A screw cap closes a glass culture tube, and this part makes the seal between them.

1. It sits in the cap's round pocket, 19.7 mm across and 1.5 mm deep, with a flat ceiling and 0.3 mm corner radii. It is pushed in past a thread of nearly the same diameter.
2. It stays there without glue when the cap is off.
3. The glass rim, a slightly wavy ring from 16.4 to 19.6 mm across with 0.5 mm rounded edges, presses on it with 270 N, at worst 400 N.
4. It alone stops the cap. At 270 N the rim must come to rest outside the pocket.
5. It faces the contents, so that side must be inert.
6. It sees steam at 121 °C and storage at -20 °C.
7. Yearly need: 200,000.

Two jobs pull apart here: an inert face and a soft spring. A laminate does both, with silicone of about 65 Shore A behind a 0.1 mm PTFE face. Silicone stays elastic from -20 to 121 °C.

A plain disc can be punched from sheet in one stroke on a steel-rule die, so I add no lip or step. At 20 mm across it is 0.3 mm larger than the pocket, which grips its edge in place of glue.

The thickness is 2 mm. I aim for a 0.4 mm squeeze, or 20%, to take up the rim's waviness. That leaves the rim 1.6 mm from the ceiling, 0.1 mm outside the pocket. A 1.8 mm disc with the same squeeze would let the rim in. Over the ring's 90 mm², 270 N is about 3 MPa; whether the silicone gives 0.4 mm at that load has to be tested.

CAD program (build123d, mm):

```python
"""Liner. At its free size: the pocket squeezes its edge and the rim its face."""

from build123d import *

LINER_D = 20
LINER_T = 2  # with its face

with BuildPart() as liner:
    with BuildSketch():
        Circle(LINER_D / 2)
    extrude(amount=LINER_T)

result = liner.part
```
